- Connects a tilting servo to a thruster duct on an underwater robot.
- Datum: the tilt axis, along x outboard; z up with the duct upright. The servo case ends at x = -1.
- Servo horn: 19 mm disc, outer face at x = 6, four M2.5 threads on a 14 mm circle at 45°, and a centre screw that must stay reachable.
- Duct: flat underside at z = 64, centred on x = 31, y = -14, with four 3.4 mm holes on a 19.5 mm radius at 45°. Motor screw heads stand 1.65 mm below it.
- It also carries a speed controller, 40 x 26 x 6 mm with M3 holes on 22 x 14 mm, which the water must cool.
- The floor is at z = -15; the robot may stand on this piece.
- Load: 17 N along the duct's axis, either way; 83 N if the duct is caught and the leg's drive stalls.
- Salt water; 20 a year.

Water has to flow into and out of the duct above, so the arm is an open frame of rods. PA12 powder printing builds that in one piece without supports.

The hub is 30 mm across and just reaches the floor as a foot. A 19.5 mm recess, 6 mm deep, takes the horn. Four sunk screw holes leave 2.5 mm under the heads, and a 6 mm hole opens onto the centre screw. The 4.7 mm rung that ties the lower rods lies halfway up from their elbows to the fin, at x = 32, z = 11. Between the elbows it would cross the tilt axis at x = 26, and no straight driver would get to that screw. Its underside, at z = 8.4, clears the four outer screws' holes too, which reach z = 7.4.

Two 6.4 mm rods run outboard from the hub and turn up to a 5 mm fin, and two 5.5 mm rods rise straight to the duct's pad. The lower pair alone could not take the 83 N: the duct's axis, at y = -14, lies just outside the rod at y = -13, which would carry 83 x 25 / 24 = 86 N and bend at the hub's face with 86 x 21 / 25.7 = 70 MPa, above PA12's strength of about 45. The upper pair is needed to take the twist, as push and pull along its rods: 83 x 13 / 16 = 67 N each, or 3 MPa. The lower rods then share the bending evenly, at 83 x 21 / (2 x 25.7) = 34 MPa, which is below 45.

The fin holds the controller upright in the stream and supports the pad. Four lobes, 2.5 mm high, carry the duct clear of the motor's screw heads and take threaded inserts in 6 mm deep holes.

The model, in OpenSCAD:

```openscad
// Left arm.

$fn = 96;
EPS = 0.01;

CLEAR_M2_5 = 2.9;
CLEAR_M3 = 3.4;
INSERT_HOLE = 4;
INSERT_DEPTH = 7;
LEG_Y = -121;
SERVO_L = 40;
SERVO_SHAFT = 10;
HORN_D = 19;
HORN_PCD = 14;
TILT_Z = 15;
TILT_BASE_X = 97.5;
TILT_Y = LEG_Y - SERVO_L / 2 + SERVO_SHAFT;
TILT_HORN_Z = 43.5;
HUB_X = 135;
HUB_D = 30;
HUB_T = 10;
HUB_SEAT = 2.5;
HUB_FILLET = 1.5;
ROD_D = 6.4;
JOINT_D = 6.8;
LADDER_D = 5.5;
RUNG_D = 4.7;
ELBOW_X = 26;
TRUSS_Y = [-11, 13];
FIN_X = 37;
FIN_T = 5;
FIN_Z = 19;
FIN_R = 2;
DUCT_X = 166;
DUCT_Y = -117;
DUCT_Z = 79;
LADDER = [[[4, -7, 11], [19, 3, 59]], [[4, 9, 9], [19, 24, 59]]];
PAD_D = 38;
PAD_T = 4.5;
PAD_GAP = 2.5;
LOBE_D = 8;
LOBE_R = 19.5;
ESC_Z = 36.5;
ESC_HOLES = [14, 22];

function polar(r, angle) = [r * cos(angle), r * sin(angle)];

function circle_of(r, count, first = 0) =
    [for (k = [0 : count - 1]) polar(r, first + 360 * k / count)];

LOBE_SPOTS = circle_of(LOBE_R, 4, 45);
DUCT_ON_ARM = [DUCT_X - HUB_X, DUCT_Y - TILT_Y, DUCT_Z - TILT_Z];
FIN_Y = (TRUSS_Y[0] + TRUSS_Y[1]) / 2;
ESC_SPOTS = [for (sy = [-1, 1], sz = [-1, 1])
    [FIN_Y + sy * ESC_HOLES[0] / 2, ESC_Z + sz * ESC_HOLES[1] / 2]];
HORN_SEAT = TILT_BASE_X + TILT_HORN_Z - HUB_X;

// Stands an XY drawing on the YZ plane at x, facing +x.
module on_yz(x = 0) {
    translate([x, 0, 0]) rotate([90, 0, 90]) children();
}

// Round cutters from the XY plane downward, open at the top.
module holes(points, d, depth) {
    for (p = points)
        translate([p.x, p.y, -depth]) cylinder(d = d, h = depth + EPS);
}

module rod(a, b, d) {
    v = b - a;
    translate(a)
        rotate([0, acos(v.z / norm(v)), atan2(v.y, v.x)])
            cylinder(d = d, h = norm(v));
}

module hub() {
    on_yz() rotate_extrude() hull() {
        square([HUB_D / 2 - HUB_FILLET, HUB_T]);
        for (z = [HUB_FILLET, HUB_T - HUB_FILLET])
            translate([HUB_D / 2 - HUB_FILLET, z]) circle(HUB_FILLET);
    }
}

// Hub, ladder, truss and fin under the duct's pad; the origin is on the tilt axis, at the hub's inner face.
module right_arm() {
    pad = DUCT_ON_ARM - [0, 0, PAD_GAP + PAD_T];
    elbows = [for (y = TRUSS_Y) [ELBOW_X, y, 0]];
    heels = [for (y = TRUSS_Y) [FIN_X + FIN_T - JOINT_D / 2 - 0.2, y, FIN_Z + FIN_T / 2]];

    difference() {
        union() {
            hub();

            translate([FIN_X + FIN_T / 2, FIN_Y, FIN_Z])
                linear_extrude(pad.z + PAD_T / 2 - FIN_Z)
                    offset(r = FIN_R) offset(delta = -FIN_R)
                        square([FIN_T, TRUSS_Y[1] - TRUSS_Y[0] + FIN_T], center = true);

            for (i = [0, 1]) {
                rod([HUB_T - 4, 11 * sign(TRUSS_Y[i]), 0], elbows[i], ROD_D);
                rod(elbows[i], heels[i], ROD_D);
            }
            // leaves a driver's way to the horn's screws
            rod((elbows[0] + heels[0]) / 2, (elbows[1] + heels[1]) / 2, RUNG_D);
            for (p = concat(elbows, heels))
                translate(p) sphere(d = JOINT_D);

            for (l = LADDER)
                rod(l[0], l[1], LADDER_D);
            rod(LADDER[0][0] * 0.4 + LADDER[0][1] * 0.6,
                LADDER[1][0] * 0.4 + LADDER[1][1] * 0.6, RUNG_D);

            translate(pad) {
                cylinder(d = PAD_D, h = PAD_T);
                for (p = LOBE_SPOTS) translate(p) {
                    cylinder(r = LOBE_D / 2 + 0.5, h = PAD_T);
                    cylinder(d = LOBE_D, h = PAD_T + PAD_GAP);
                }
            }
        }

        translate(DUCT_ON_ARM) holes(LOBE_SPOTS, INSERT_HOLE, INSERT_DEPTH - 1);
        on_yz(-EPS) cylinder(d = HORN_D + 0.5, h = HORN_SEAT + EPS);
        on_yz(HUB_T) {
            holes([[0, 0]], 6, HUB_T + EPS);  // reaches the horn's centre screw
            holes(circle_of(HORN_PCD / 2, 4, 45), CLEAR_M2_5, HUB_T + EPS);
            holes(circle_of(HORN_PCD / 2, 4, 45), 5, HUB_T - HORN_SEAT - HUB_SEAT);
        }
        on_yz(FIN_X + FIN_T) holes(ESC_SPOTS, CLEAR_M3, FIN_T + EPS);
    }
}

mirror([0, 1, 0]) right_arm();
```
